This part closes the front of a rail-mounted mains meter. Coordinates in mm: x from the centre, y back from the case seam, z up from the lower edge.

- Base: 125 x 86, with a rebate starting 1.15 inside its outer face, 2.2 deep.
- 2.9 tapping screws come from behind at (±57, z 5.5), seat y 10, and (±55.5, z 79), seat y 3.
- Pane 113 x 32.6 x 2.5, front at y -24, centred on z 43; show 110 x 27.
- Front part at most 45 high.
- Live screws, heads 6.5, at x ±6.5, ±19.5, ±32.5, ±45.5 and z 10.5, 17.5, in wells ending at y -3. Pass a 5.5 blade, no finger.
- Hinged lid below z 23.95: axis y -21, z 26.3; arms beyond x ±59.3; 1.5 pins fitted from inside; 45° catches at x ±59.3, z 14.
- Sealing wire, 1 thick, enters at x 0, z 2.3 to 9.3 and leaves downwards, clear of live parts.
- Circuit board corner passes at x 51.9 to 59.6, above z 15.
- 50,000 a year.

So many features on one shell, 50,000 times a year, mean injection moulding. PC-ABS V0 is tough and flame-retardant, which a mains case needs. Walls are mostly 2 mm.

The nose is 37.5 mm high, with a bevelled 110 x 27 opening and the pane's land behind it. Below it a flat apron carries a raised deck whose underside meets the screw wells at y -3. Its sixteen holes are 5.9 mm: the blade passes, the 6.5 mm heads can't come out.

Side slides form the pockets for the lid's arms and the pin holes. Each hole runs on inwards as a groove, so the pin can be laid in and pushed outwards. Two fingers, 1.3 mm thick and 10.3 long, bend to let the lid's catches past.

The sealing lug is 5 mm wide with a 2 mm tunnel, so its side walls are 1.5 mm. Inside the deck the block that closes the tunnel off is only 4 mm wide, so at the thinnest 1 mm of solid plastic parts the wire from the screws' space, which is still ample for mains. The wire loops over a 2 x 2 mm bar. The tunnel behind this bar takes a third slide, from below. A rim 1.15 mm thick enters the base's rebate with 0.2 play.

The part in CadQuery (millimetres):

```python
"""Front cover."""

from math import radians, sqrt, tan
import cadquery as cq

WIDTH = 125
HEIGHT = 86
WALL, DRAFT, EDGE, GAP = 2, 0.6, 1.4, 0.3
HALF, MID, SLOPE = WIDTH / 2, HEIGHT / 2, tan(radians(DRAFT))
LIP, LIP_PLAY, SIDE = 1.15, 0.2, 2.5  # the overlap at the seam
NOSE_Y, NOSE_HEIGHT = -26, 37.5  # DIN 43880: at most 45 high, centred on the rail
NOSE_LOW, NOSE_TOP = MID - NOSE_HEIGHT / 2, MID + NOSE_HEIGHT / 2
BROW_Y = -12.5
SHOULDER_Y = -16.5
CREASE = 1
PILOT = 2.4
LOW_SCREW, LOW_SEAT_Y, TOP_SCREW, TOP_SEAT_Y, POST = (57, 5.5), 10, (55.5, 79), 3, 6.2
PLAY = 0.2
OPENING, BEVEL = (110, 27), 1.3
PANE_Y = NOSE_Y + WALL
NECK_BACK_Y = -11
NECK_TOP = 31.7
NECK_LEG = 4
NECK_X = 59.3
PIVOT_Y = -21
PIVOT_Z = 26.3
PIN_D = 1.5
PIN_LENGTH = 5
RELIEF = 2  # a straight bevel on the pocket's front edge lets the open lid lie flat on the nose
ARCH_Y = -9.8
SEAL_SLOT = (2, 7)
SEAL_Z = 5.8
FINGER, FINGER_AT, FINGER_Y, RAMP = (1.3, 5), (59.45, 11.5), -10.3, 0.8  # the detents, which hold on flat faces at 45 degrees
LUG_W, LUG_TOP, LUG_BAR = 5, 10.8, 2  # the sealing lug behind the slot
LUG_Y, SLOT_LOW, SLOT_TOP = ARCH_Y + WALL + GAP, SEAL_Z - SEAL_SLOT[1] / 2, SEAL_Z + SEAL_SLOT[1] / 2
PITCH = 13
TERMINAL_Y = 12
TERMINAL_Z = 6.5
CLAMP_Z = 4
CLAMP_PITCH = 7
SHANK = 12
HEAD = (6.5, 2.5)
CHIMNEY = 7.3
CHIMNEY_WALL = 1.2
BARRIER = 3
DRIVER_HOLE = 5.9
DECK_Y = TERMINAL_Y - SHANK - HEAD[1] - 0.5  # a screw runs out of its thread before its head meets the deck
POLES = [(k - 3.5) * PITCH for k in range(8)]
CLAMPS = [(x, TERMINAL_Z + CLAMP_Z + k * CLAMP_PITCH) for x in POLES for k in (0, 1)]
TONGUE = (51.9, 15)


def both(*spots):
    """Each (x, z) and its mirror image."""
    return [(s * x, z) for x, z in spots for s in (-1, 1)]


def pad(spots, size, y0, y1, draft=DRAFT, corner=0):
    """Pads or pockets at (x, z) spots that narrow from y0 to y1; size is a diameter, (wide, high) or a list of corners."""
    if isinstance(size, list):
        outline = cq.Sketch().polygon(size + size[:1])
    elif not isinstance(size, tuple):
        outline = cq.Sketch().circle(size / 2)
    else:
        outline = cq.Sketch().rect(*size)
        if corner:
            outline = outline.vertices().fillet(corner).reset()
    return cq.Workplane("XZ", origin=(0, y0, 0)).pushPoints(spots).placeSketch(outline).extrude(y0 - y1, taper=draft)


def across(points, x0, x1):
    """An outline of (y, z) corners, drawn out from x0 to x1."""
    return cq.Workplane("YZ", origin=(x0, 0, 0)).polyline(points).close().extrude(x1 - x0)


def paired(part):
    """A feature of the right side with its mirror image."""
    return part.mirror("YZ", union=True)


def envelope(inset, y1):
    """The drafted block of the case from the seam to y1."""
    return pad([(0, MID)], (WIDTH - 2 * inset, HEIGHT - 2 * inset), 0, y1)


def neck_pocket():
    """The pocket in the nose's side for the lid's arm, with the pin's hole, which runs on as a groove in the nose's floor."""
    back, front, top = NECK_BACK_Y + GAP, PIVOT_Y - NECK_LEG / 2 - GAP, NECK_TOP + GAP
    x0, x1 = NECK_X - GAP, HALF + 1
    inner = (
        cq.Workplane("YZ", origin=(x0, 0, 0))
        .moveTo(back, NOSE_LOW - 2)
        .lineTo(back, top - 3)
        .tangentArcPoint((-3, 3))
        .lineTo(front + 2, top)
        .tangentArcPoint((-2, -2))
        .lineTo(front, NOSE_LOW + RELIEF)
        .lineTo(front - RELIEF - 2, NOSE_LOW - 2)
        .close()
        .val()
    )
    outer = inner.offset2D(SLOPE * (x1 - x0), "intersection")[0].moved(cq.Location((x1 - x0, 0, 0)))
    pin = cq.Workplane("YZ", origin=(NECK_X - 2 * PIN_LENGTH + 1, PIVOT_Y, PIVOT_Z)).circle(PIN_D / 2).extrude(2 * PIN_LENGTH)
    return cq.Workplane(obj=cq.Solid.makeLoft([inner, outer], True)).union(pin)


def nose_room(inset):
    """The front cover's body; an inset comes off the nose and brow, and with it SIDE off the sides and top."""
    low, top, rise = NOSE_LOW + inset, NOSE_TOP - inset, SLOPE * (SHOULDER_Y - NOSE_Y)
    outline = [(0, low), (NOSE_Y + inset, low - SLOPE * (NOSE_Y + inset)), (NOSE_Y + inset, top - rise), (SHOULDER_Y + inset, top), (BROW_Y + inset, HEIGHT), (0, HEIGHT)]
    profile = (
        across(outline, -HALF, HALF)
        .edges(cq.selectors.NearestToPointSelector((0, SHOULDER_Y + inset, top)))
        .fillet(CREASE + inset)
    )
    return envelope(inset and SIDE, NOSE_Y).intersect(profile)


def seal_way():
    """The tunnel in the lug. A straight wire runs from the lid's slot down at 45 degrees, over the lug's bar and out of the bottom."""
    bar = LUG_Y + LUG_BAR
    return across([(LUG_Y - 1, SLOT_LOW), (bar, SLOT_LOW), (bar, -1), (0, -1), (0, SLOT_LOW - 0.5), (LUG_Y + 1, SLOT_TOP), (LUG_Y - 1, SLOT_TOP)], -SEAL_SLOT[0] / 2, SEAL_SLOT[0] / 2)


def is_front(edge):
    """The rounded edges of the nose and brow: all but the seam, the crease and the sides of the nose's floor."""
    c = edge.Center()
    crease = abs(c.x) < 1 and abs(c.y - SHOULDER_Y) < CREASE
    return c.y < -1 and not crease and (c.z > NOSE_LOW + 1 or c.y < NOSE_Y + 1)


def is_finger_tip(edge):
    """The outer edge at the end of each detent finger."""
    c = edge.Center()
    return abs(c.y - FINGER_Y) < 0.01 and abs(c.x) > FINGER_AT[0] + FINGER[0] / 4 and c.z < NOSE_LOW - 5


deck_x, deck_low = TONGUE[0] - GAP, CLAMPS[0][1] - CHIMNEY / 2 - CHIMNEY_WALL - GAP
x, z = FINGER[0] / 2, FINGER[1] / 2

cover = nose_room(0).edges().filter(is_front).fillet(EDGE)
cover = cover.cut(nose_room(WALL))

# Bevelled opening
cover = cover.cut(pad([(0, MID)], tuple(s + 2 * BEVEL for s in OPENING), NOSE_Y, NOSE_Y + BEVEL, 45, BEVEL + 0.8))
cover = cover.cut(pad([(0, MID)], OPENING, NOSE_Y, PANE_Y, 0, 0.8))

# Lip and apron
rim = (WIDTH - 2 * (LIP + LIP_PLAY), HEIGHT - 2 * (LIP + LIP_PLAY))
cover = cover.union(pad([(0, MID)], rim, 0, WALL, corner=EDGE / 2))
cover = cover.cut(pad([(0, (NOSE_LOW + WALL + HEIGHT - SIDE) / 2)], (WIDTH - 2 * SIDE, HEIGHT - NOSE_LOW - SIDE - WALL), 0, WALL, 0))

# Raised deck over the clamp screws, with a round hole for the driver at each, and the sealing lug
cover = cover.union(pad([(0, (deck_low + NOSE_LOW) / 2)], (2 * deck_x, NOSE_LOW - deck_low + 3), 0, DECK_Y - WALL, corner=WALL))
cover = cover.union(pad([(0, (GAP + LUG_TOP) / 2)], (LUG_W, LUG_TOP - GAP), 0, LUG_Y))
cover = cover.cut(pad([(0, (deck_low + NOSE_LOW) / 2)], (2 * (deck_x - LIP), NOSE_LOW - deck_low), WALL, DECK_Y, corner=1))
cover = cover.union(pad([(0, deck_low)], (LUG_W - 1, 4.5), DECK_Y, 0))
cover = cover.cut(pad(CLAMPS, DRIVER_HOLE, DECK_Y, DECK_Y - WALL, 0)).cut(seal_way())

# Way for the board's tongue, with a barrier toward the neutral terminal
cover = cover.cut(pad([((TONGUE[0] - GAP + HALF - SIDE) / 2, TONGUE[1] - GAP + 6)], (HALF - SIDE - TONGUE[0] + GAP, 12), 0, WALL, 0))
cover = cover.union(pad([(deck_x - LIP / 2, TONGUE[1] + 4)], (LIP, 12), WALL, WALL + BARRIER, 0))

# Posts for the case screws
cover = cover.union(pad(both(LOW_SCREW), POST, WALL, LOW_SEAT_Y))
cover = cover.union(pad(both(TOP_SCREW), POST, BROW_Y + 0.5, TOP_SEAT_Y))
cover = cover.union(pad(both((HALF - 3.3, TOP_SCREW[1])), (3.6, 1.5), BROW_Y + 0.5, 0))
cover = cover.cut(pad(both(LOW_SCREW), PILOT, LOW_SEAT_Y, WALL - 0.5))
cover = cover.cut(pad(both(TOP_SCREW), PILOT, TOP_SEAT_Y, BROW_Y + WALL))

# Pockets of the hinge
cover = cover.union(pad(both((NECK_X - 0.25, (NOSE_LOW + NECK_TOP + 3) / 2)), (4.7, NECK_TOP - NOSE_LOW + 1), NOSE_Y + 1, NECK_BACK_Y + WALL))
cover = cover.cut(paired(neck_pocket()))

# Detent fingers
cover = cover.union(paired(pad([FINGER_AT], [(-x, -z), (x, -z), (x, z - RAMP), (x - RAMP, z), (-x, z)], 0, FINGER_Y)))
cover = cover.edges().filter(is_finger_tip).chamfer(2 * PLAY)

result = cover
```
